This slider carries a sampler's probe up and down a mast, dry, over open acid, 200 a year. From the mast's centre line (x right, y back), it runs on two 3.93 mm chromed rods at (−8, −8) and (8, 8), between stops 133 mm apart with at least 110 mm of travel; an endless MXL belt, 3.2 mm wide, passes at x = ±6.5, y = 0, and a toothed block inside its loop, 15 mm high, 9.2 wide and 5 thick, grips one strand when two M2 screws 5.6 mm apart draw it outward. A holder with the probe at x = 35 joins on the right by two 3 mm pins, 10 mm apart in height at y = 0; the probe may push up with 11 N when it meets a rim, the slider must not jam, and the housing begins at y = 18.

Phenolic laminate is light, slides dry on chrome and needs no coating against acid, so the slider is milled from it without bushings.

The rear rod runs in a reamed 4 mm bore, 18 mm long. The front rod only stops rotation, in an open fork with 0.4 mm of room at its floor, so the rods' spacing cannot bind it. The height of 18 mm leaves 115 mm of travel.

I clamp the right-hand strand, 28.5 mm from the probe. A push on the probe jams the slider only if friction exceeds about 0.3; the left strand, at 41.5 mm, would tilt it nearly half as hard again against its rod.

A window through the full height passes both strands and the block. Its right wall stands 0.1 mm inside the belt's back, so the screws squeeze the belt. Their heads sit in counterbores 10 mm deep, under the holder's face. That face has two reamed holes 8 mm deep for the pins, and a set screw from behind locks one, so the holder comes off.

CAD program (build123d, mm):

```python
"""Z slider."""

import math
from typing import NamedTuple
from build123d import *

WAYS = {"+X": (1, 0, 0), "-X": (-1, 0, 0), "+Y": (0, 1, 0), "-Y": (0, -1, 0), "+Z": (0, 0, 1), "-Z": (0, 0, -1)}
UNC_4_40 = 2.845
PITCH = {2: 0.4, 2.5: 0.45, 3: 0.5, 4: 0.7, 5: 0.8, 6: 1, UNC_4_40: 0.635}  # ISO metric coarse, and 4-40 UNC
LEAD_IN = 0.3
FITS = ("ream", "bore")
DRILL_POINT = 0.3  # height of a 118 degree point, in diameters
LARGEST_DRILL = 25


class Holes(NamedTuple):
    """Like holes, sunk from the face that looks along way. at: centres on the other two axes, in the order x, y, z."""
    name: str
    kind: str  # drill, ream or tap; with a flat floor: flat (drilled) or bore; cone: a lead-in of 90 degrees
    d: float
    way: str
    face: float
    at: list
    depth: float
    through: bool = False

    @property
    def mouths(self):
        return [point(self.way, self.face, centre) for centre in self.at]


class Pocket(NamedTuple):
    """A pocket, slot or step, sunk from the face that looks along way. corners: (a, b) or (a, b, radius)."""
    name: str
    way: str
    face: float
    depth: float
    corners: list
    islands: tuple = ()


class Belt(NamedTuple):
    """A trapezoidal toothed belt to ISO 5296, and its pulley groove to ISO 5294."""
    pitch: float
    back: float
    tooth: float
    base: float
    tip: float
    groove: float
    root: float  # the groove's floor is one radius
    flank: float
    cord: float = 0.254

    def pitch_r(self, teeth):
        return teeth * self.pitch / (2 * math.pi)

    def rim_r(self, teeth):
        return self.pitch_r(teeth) - self.cord


def point(way, height, centre):
    a, b = centre[:2]
    return {"X": (height, a, b), "Y": (a, height, b), "Z": (a, b, height)}[way[-1]]


def lead_in(name, d, way, face, at, chamfer=LEAD_IN):
    """A cone at the mouth of a hole or slot that is d wide."""
    return Holes(name, "cone", d + 2 * chamfer, way, face, at, d / 2 + chamfer)


def rect(a0, a1, b0, b1, r=0):
    return [(a0, b0, r), (a1, b0, r), (a1, b1, r), (a0, b1, r)]


def centred(a, b, length, width, r=0):
    return rect(a - length / 2, a + length / 2, b - width / 2, b + width / 2, r)


def grid(across, along):
    return [(a, b) for a in across for b in along]


def both(a, middle=0):
    return (middle - a, middle + a)


def mirrored(half):
    """The whole of an outline whose right half is given from the bottom up."""
    return [*half, *[(-c[0], *c[1:]) for c in reversed(half)]]


CLEAR = {2: 2.2, 2.5: 2.9, 3: 3.4, 4: 4.5, 6: 6.6}
MXL = Belt(2.032, 0.63, 0.51, 1.14, 0.76, 0.69, 0.55, 20)
Z_TEETH = 20
MAST_ROD_D, MAST_RODS = 4, [(-8, -8), (8, 8)]
Z_RIM = MXL.rim_r(Z_TEETH)
SLIDER_H, SLIDER_HALF, SLIDER_BACK, SLIDER_LEFT, SLIDER_RIGHT = 18, 8.5, 11.5, -12.5, 23.5
SLIDER_Z = 131.5
Z_CLAMP_SCREWS = 2.8
Z_CLAMP_SQUEEZE = 0.1
Z_CLAMP_Z, WINDOW_WALL = 65 * MXL.pitch - SLIDER_Z, Z_RIM + MXL.back - Z_CLAMP_SQUEEZE
HOLDER_DOWELS = grid((0,), both(5))
SLIDER_OUTLINE = rect(SLIDER_LEFT, SLIDER_RIGHT, -SLIDER_HALF, SLIDER_BACK, 0.4)
WINDOW = [(y, x, r) for x, y, r in mirrored([(3.3, -8, 1.6), (3.3, -2.5, 0), (5.1, -2.5, 1.6), (5.1, WINDOW_WALL, 1.6)])]
SLIDER_WINDOW = [Pocket("belt window", way, s * SLIDER_H / 2, SLIDER_H / 2, WINDOW) for way, s in (("+Z", 1), ("-Z", -1))]
SLIDER_FORK = Pocket("fork for the front rod", "-Y", -SLIDER_HALF, SLIDER_HALF + MAST_RODS[0][1] + MAST_ROD_D / 2 + 0.4, centred(MAST_RODS[0][0], 0, MAST_ROD_D + 0.02, SLIDER_H + 8))
SLIDER_MOUTHS = [lead_in("mouth of the fork", MAST_ROD_D, "+Z", SLIDER_H / 2, MAST_RODS[:1]), lead_in("mouth of the bore", MAST_ROD_D, "-Z", -SLIDER_H / 2, MAST_RODS[1:])]
SLIDER_CLAMP_SCREWS = grid(both(Z_CLAMP_SCREWS), (Z_CLAMP_Z,))
SLIDER_HOLES = [Holes("rear rod", "ream", MAST_ROD_D, "+Z", SLIDER_H / 2, MAST_RODS[1:], SLIDER_H, True),
                Holes("belt clamp screws", "drill", CLEAR[2], "+X", SLIDER_RIGHT, SLIDER_CLAMP_SCREWS, SLIDER_RIGHT - WINDOW_WALL + 0.2, True),
                Holes("counterbores", "flat", 4.1, "+X", SLIDER_RIGHT, SLIDER_CLAMP_SCREWS, 10),
                Holes("dowels", "ream", 3.03, "+X", SLIDER_RIGHT, HOLDER_DOWELS, 8),
                Holes("set screw", "tap", 3, "+Y", SLIDER_BACK, [(SLIDER_RIGHT - 4, HOLDER_DOWELS[0][1])], SLIDER_BACK - 0.5, True)]
SKETCH_PLANE = {"X": Plane.YZ, "Y": Plane.XZ, "Z": Plane.XY}
DOWN = (Align.CENTER, Align.CENTER, Align.MAX)


def facing(at, way, x=None):
    """A place at a point, with its z along way."""
    z = Vector(WAYS[way] if isinstance(way, str) else way)
    return Location(Plane(at, x_dir=WAYS[x] if x else (0, 0, 1) if abs(z.X) > 1e-6 else (1, 0, 0), z_dir=z))


def outline(corners):
    """A face through the corners, each rounded to its radius."""
    turns = []
    for before, corner, after in zip(corners[-1:] + corners[:-1], corners, corners[1:] + corners[:1]):
        at, r = Vector(corner[:2]), corner[2] if len(corner) > 2 else 0
        back, on = (Vector(before[:2]) - at).normalized(), (Vector(after[:2]) - at).normalized()
        half = math.radians(back.get_angle(on)) / 2
        turns.append((at + back * (r / math.tan(half)), at + (back + on).normalized() * (r / math.sin(half) - r), at + on * (r / math.tan(half))))
    with BuildSketch() as sketch:
        with BuildLine():
            for (start, middle, end), following in zip(turns, turns[1:] + turns[:1]):
                if (end - start).length > 1e-6:
                    ThreePointArc(start, middle, end)
                if (following[0] - end).length > 1e-6:
                    Line(end, following[0])
        make_face()
    return sketch.face()


def laid(axis, height, face):
    return Pos(point(axis, height, (0, 0))) * (SKETCH_PLANE[axis] * face)


def slab(axis, low, high, corners, mode=Mode.ADD):
    extrude(laid(axis, low, outline(corners)), amount=high - low, dir=WAYS["+" + axis], mode=mode)


def sink(*pockets):
    for pocket in pockets:
        face = outline(pocket.corners)
        face = Face(face.outer_wire(), [outline(island).outer_wire() for island in pocket.islands])
        extrude(laid(pocket.way[1], pocket.face, face), amount=pocket.depth, dir=-Vector(WAYS[pocket.way]), mode=Mode.SUBTRACT)


def core_drill(holes):
    if holes.kind == "tap":
        return round(holes.d - PITCH[holes.d], 2)
    if holes.kind in FITS:
        return min(LARGEST_DRILL, round((holes.d - 0.5) * 4) / 4) if holes.d > 13 else round(holes.d - (0.2 if holes.d > 3.5 else 0.1), 1)
    return holes.d


def drilled_depth(holes):
    """How deep the drill's full diameter goes in a blind hole."""
    return holes.depth + (2 * PITCH[holes.d] if holes.kind == "tap" else 0.6 if holes.kind == "ream" else 0)


def drill(*sets):
    for holes in sets:
        with Locations(*[facing(mouth, holes.way) for mouth in holes.mouths]):
            if holes.kind == "cone":
                Cone(0, holes.d / 2, holes.depth, align=DOWN, mode=Mode.SUBTRACT)
            else:
                Cylinder(holes.d / 2, holes.depth, align=DOWN, mode=Mode.SUBTRACT)
            if holes.kind in FITS:
                Cone(holes.d / 2, holes.d / 2 + LEAD_IN, LEAD_IN, align=DOWN, mode=Mode.SUBTRACT)
            if holes.kind in ("drill", "tap", "ream") and not holes.through:
                core, deep = core_drill(holes), drilled_depth(holes)
                Cylinder(core / 2, deep, align=DOWN, mode=Mode.SUBTRACT)
                with Locations((0, 0, -deep)):
                    Cone(0, core / 2, DRILL_POINT * core, align=DOWN, mode=Mode.SUBTRACT)


with BuildPart() as part:
    slab("Z", *both(SLIDER_H / 2), SLIDER_OUTLINE)
    sink(*SLIDER_WINDOW, SLIDER_FORK)
    drill(*SLIDER_HOLES, *SLIDER_MOUTHS)

result = part.part
```
